Two 350 W servo motors and a gear case lie in the open side of a robot's forearm, and a removable cover must keep coolant out and help to shed their heat. It seats through a 0.8 mm gasket on a flat face with two rows of five M4 threads, 107 mm apart, at a pitch of 40 mm and starting 22 mm behind the upright front wall, which it meets through 1.3 mm of foam; the contents stand up to 30 mm proud of the face over a width of 68 mm, and 17 mm over 92 mm, as far as 228 mm behind that wall. The face is up to 115 mm wide round an opening of 97 mm, and closes behind the contents in a strip from 232 to 240 mm behind the wall. Above that strip the back end is open, with a standing part 262 mm behind the wall; 2,000 a year.

The motors' heat speaks for metal, and the bevelled, closed-ended shape for a casting. The cover is A356, gravity die cast, then faced, drilled, spot-faced and painted. It carries no structural load, so it isn't heat treated.

The crown and bevels are about 3.5 mm thick, and the crown's inside stands 36.5 mm out from the forearm's face, over 6 mm clear of the gear case. The sides thicken to about 9 mm at the joint, to give the gasket a land and the screws some metal. Spot faces leave 5.2 mm under the heads, but beside them only 1.2 mm of side wall to keep the coolant out. For machining, the casting must therefore be located by its inside walls, so that no offset thins this further.

The cover has a rear wall of its own, which bears on about 3 mm of the strip behind the contents. The front end is left open and milled flat, so that it presses the foam evenly against the forearm. The whole is 240 mm long, which leaves 20 mm to the standing part behind.

The part in build123d (millimetres):

```python
"""Motor cover, as it lies on the forearm: it bulges toward -X from the forearm's face at x = -62, and the front wall stands at y = -412."""

import functools
import math
from typing import NamedTuple
from build123d import *

PX = (1, 0, 0)
NX = (-1, 0, 0)
PY = (0, 1, 0)
PZ = (0, 0, 1)
FRONT = Plane.XZ  # outlines in (x, z), heights forward, along -y
PLAN = Plane.XY
PITCH = {2.5: 0.45, 3: 0.5, 4: 0.7, 5: 0.8, 6: 1, 8: 1.25, 10: 1.5, 12: 1, 15: 1, 16: 2, 25: 1.5, 36: 1.5}  # M12, M15, M25 and M36 are fine threads
TAP_DRILL = {3: 2.5, 4: 3.3, 5: 4.2, 6: 5, 8: 6.8, 10: 8.5, 12: 11, 16: 14, 25: 23.5}
CLEAR = {2.5: 2.9, 3: 3.4, 4: 4.5, 5: 5.5, 6: 6.6, 8: 9, 10: 11, 16: 18}
LEAD_IN = 0.5
DRILL_POINT = 140
SLOT_PLAY = 1  # a dowel in a slot has so much room toward each end


class Cut(NamedTuple):
    """A machined feature: its mouth lies at `at` and looks along `out`; it goes `depth` in, and clears `over` in front of the mouth."""
    kind: str
    at: tuple
    out: tuple
    d: object = 0
    depth: float = 0
    over: float = 0


def faced(at, out):
    """Everything beyond this plane is milled off."""
    return [Cut("face", tuple(at), out, over=20)]


def pad(at, out, w, h, over, r=10):
    """A flat, w along the first axis of its plane, milled by a cutter of radius r."""
    return [Cut("pad", tuple(at), out, (w, h, r), 0, over)]


def drilled(spots, out, d, depth, over=0):
    return [Cut("hole", tuple(p), out, d, depth, over) for p in spots]


def plane_at(at, out):
    """A plane that looks along out. Its first axis is Y if it looks along X, else X."""
    out = Vector(out).normalized()
    first = Vector(PY if abs(out.X) > 0.9 else PX)
    return Plane(Vector(at), first - out * first.dot(out), out)


def both(half, axis=0):
    """An outline from its half, mirrored in the given coordinate."""
    other = [tuple(-v if i == axis else v for i, v in enumerate(p)) for p in reversed(half) if p[axis]]
    return [*half, *other]


def outline(points, r=0):
    """A closed wire through (x, y) or (x, y, corner radius)."""
    corners = []
    for before, p, after in zip([points[-1], *points], points, [*points[1:], points[0]]):
        here, radius = Vector(p[:2]), p[2] if len(p) > 2 else r
        a, b = (Vector(before[:2]) - here).normalized(), (Vector(after[:2]) - here).normalized()
        half = math.radians(a.get_angle(b)) / 2
        corners.append([here + a * (radius / math.tan(half)), here + (a + b).normalized() * (radius / math.sin(half) - radius), here + b * (radius / math.tan(half))] if radius else [here])
    edges = []
    for corner, following in zip(corners, [*corners[1:], corners[0]]):
        if len(corner) > 1:
            edges.append(Edge.make_three_point_arc(*corner))
        if (corner[-1] - following[0]).length > 1e-6:
            edges.append(Edge.make_line(corner[-1], following[0]))
    return Wire(edges)


def oblong(x0, x1, y0, y1, r=0):
    return [(x0, y0, r), (x1, y0, r), (x1, y1, r), (x0, y1, r)]


def stack(plane, sections, r=0, smooth=False):
    """A loft through (height, outline) on a plane; with r, all its edges are rounded."""
    solid = Solid.make_loft([plane.offset(h) * outline(points) for h, points in sections], not smooth)
    return solid.fillet(r, solid.edges()) if r else solid


def prism(plane, points, start, end):
    return Solid.extrude(plane.offset(start) * Face(outline(points)), plane.z_dir * (end - start))


def chamfered(profile):
    """A lathe profile of (r, z) or (r, z, chamfer), as plain points."""
    points = []
    for before, p, after in zip([profile[-1], *profile], profile, [*profile[1:], profile[0]]):
        here = Vector(p[:2])
        points += [tuple(here + (Vector(q[:2]) - here).normalized() * p[2])[:2] for q in (before, after)] if len(p) > 2 else [p]
    return points


def turned(profile, at=(0, 0, 0), out=PZ):
    """A profile of (r, z) or (r, z, chamfer), revolved about out."""
    return plane_at(at, out) * Solid.revolve(Plane.XZ * Face(outline(chamfered(profile))), 360, Axis.Z)


def tube(bore, d, z0, z1, edge=0):
    """The profile of a plain ring, or of a rod if bore is 0."""
    c = (edge,) if edge else ()
    return [(bore / 2, z0, *(c if bore else ())), (d / 2, z0, *c), (d / 2, z1, *c), (bore / 2, z1, *(c if bore else ()))]


def tap_drill(m, depth):
    """Diameter and full depth of the hole under a thread."""
    return TAP_DRILL[m], depth + 2 * PITCH[m]


def cutter(cut):
    """The room that a machined feature takes."""
    top, point = cut.over + 0.01, math.tan(math.radians(90 - DRILL_POINT / 2))
    if cut.kind in ("face", "pad"):
        w, h, r = cut.d or (2000, 2000, 0)
        return prism(plane_at(cut.at, cut.out), oblong(-w / 2, w / 2, -h / 2, h / 2, r), 0, cut.over)
    if cut.kind == "slot":
        run, r = Vector(cut.d[0]) - Vector(cut.at), cut.d[1]
        return prism(Plane(cut.at, run, cut.out), oblong(-r, run.length + r, -r, r, r), 0, cut.over)
    if cut.kind == "dowel slot":
        levels = [(z, cut.d[0] / 2 + flare) for z, flare in ((-cut.depth, 0), (-LEAD_IN, 0), (top, LEAD_IN + top))]
        return stack(Plane(cut.at, cut.d[1], cut.out), [(z, oblong(-r - SLOT_PLAY, r + SLOT_PLAY, -r, r, r)) for z, r in levels])
    if cut.kind in ("spigot", "groove"):
        return turned(tube(*cut.d, 0, top), cut.at, cut.out)
    r = cut.d / 2
    if cut.kind == "tap":
        d, deep = tap_drill(cut.d, cut.depth)
        side = [(r, top), (r, -cut.depth), (d / 2, -cut.depth), (d / 2, -deep), (0, -deep - d / 2 * point)]
    else:
        side = {**dict.fromkeys(("pocket", "bore", "thread"), [(r, top), (r, -cut.depth), (0, -cut.depth)]),
                "seat": [(r + LEAD_IN + top, top), (r, -LEAD_IN), (r, -cut.depth), (0, -cut.depth)],
                "hole": [(r, top), (r, -cut.depth), (0, -cut.depth - r * point)],
                "ream": [(r, top), (r, -cut.depth), (r - 0.1, -cut.depth), (r - 0.1, -cut.depth - 1), (0, -cut.depth - 1 - r * point)],
                "sink": [(r + top, top), (0, -r)]}[cut.kind]
    return turned([(0, top), *side], cut.at, cut.out)


def machine(cuts):
    """Takes a list of machined features from the piece that is being built."""
    for cut in cuts:
        if cut.kind in ("face", "pad", "slot", "spigot", "groove"):
            add(cutter(cut), mode=Mode.SUBTRACT)
    for kinds in (("pocket",), ("thread",), ("seat", "bore", "sink"), ("hole", "tap", "ream", "dowel slot")):
        if cutters := [cutter(cut) for cut in cuts if cut.kind in kinds]:
            add(cutters, mode=Mode.SUBTRACT)


FORE_L = 640
JOINT_F, FORE_WALL, COVER_X, CHEEK_X, FORE_INSIDE = 420, 8, -62, -102, 48.3
FORE_FULL = [(51, 22, 30), (22, 58.4, 30), (0, 59, 0), (-77, 57, 12), (CHEEK_X, 32, 12)]
FORE_ROWS = [(170, [(51, 22, 30), (22, 56, 30), (0, 56.6, 0), (-68, 54.8, 12), (-86, 30, 12)]), (178, [(51, 22, 30), (22, 57.5, 30), (0, 58.1, 0), (-74, 56.2, 12), (-95, 32, 12)]),
             (205, FORE_FULL), (385, FORE_FULL), (JOINT_F + 3.5, [(34, 15, 22), (3, 56, 3), (0, 58, 0), (-77, 57, 12), (CHEEK_X, 32, 12)])]
GASKET_T, FOAM_T = 0.8, 1.3  # as they are squeezed
COVER_F, COVER_SEAT_X, COVER_FACE_X = (170, JOINT_F - FORE_WALL - FOAM_T), -68, COVER_X - GASKET_T
COVER_SCREWS = [(-f, z) for f in (230, 270, 310, 350, 390) for z in (-53.5, 53.5)]
MOTOR_COVER_CUTS = [*faced((COVER_FACE_X, 0, 0), PX), *pad((CHEEK_X - 1, -COVER_F[1] - 10, 0), PX, 20, 150, 42), *drilled([(COVER_FACE_X, *p) for p in COVER_SCREWS], PX, CLEAR[4], 7),
                    *(cut for y, z in COVER_SCREWS for cut in pad((COVER_SEAT_X, y, z + math.copysign(3, z)), NX, 8, 14, 25, 4))]


@functools.cache
def forearm_skin():
    return stack(FRONT, [(f, both(half, 1)) for f, half in FORE_ROWS])


@functools.cache
def motor_cover_form():
    return forearm_skin() & prism(PLAN, [(COVER_FACE_X + 1.5, -COVER_F[0] - 0.2), (-110, -COVER_F[0] - 1.5), (-110, -COVER_F[1] - 0.6), (COVER_FACE_X + 1.5, -COVER_F[1] - 1.9)], -70, 70)


@functools.cache
def motor_cover_rooms():
    room = lambda x, z: both([(COVER_X + 4, FORE_INSIDE + 0.3, 0), (x + 18, FORE_INSIDE - 0.3, 4), (x, z, 9)], 1)
    return stack(FRONT, [(174, room(-84, 28)), (181, room(-92, 30)), (205, room(CHEEK_X + 3.5, 30.5)), (JOINT_F, room(CHEEK_X + 3.5, 30.5))]) & prism(
        PLAN, [(-50, -174.5), (-110, -176), (-110, -FORE_L), (-50, -FORE_L)], -70, 70)


with BuildPart() as cover:
    add(motor_cover_form())
    add(motor_cover_rooms(), mode=Mode.SUBTRACT)
    machine(MOTOR_COVER_CUTS)

result = cover.part
```
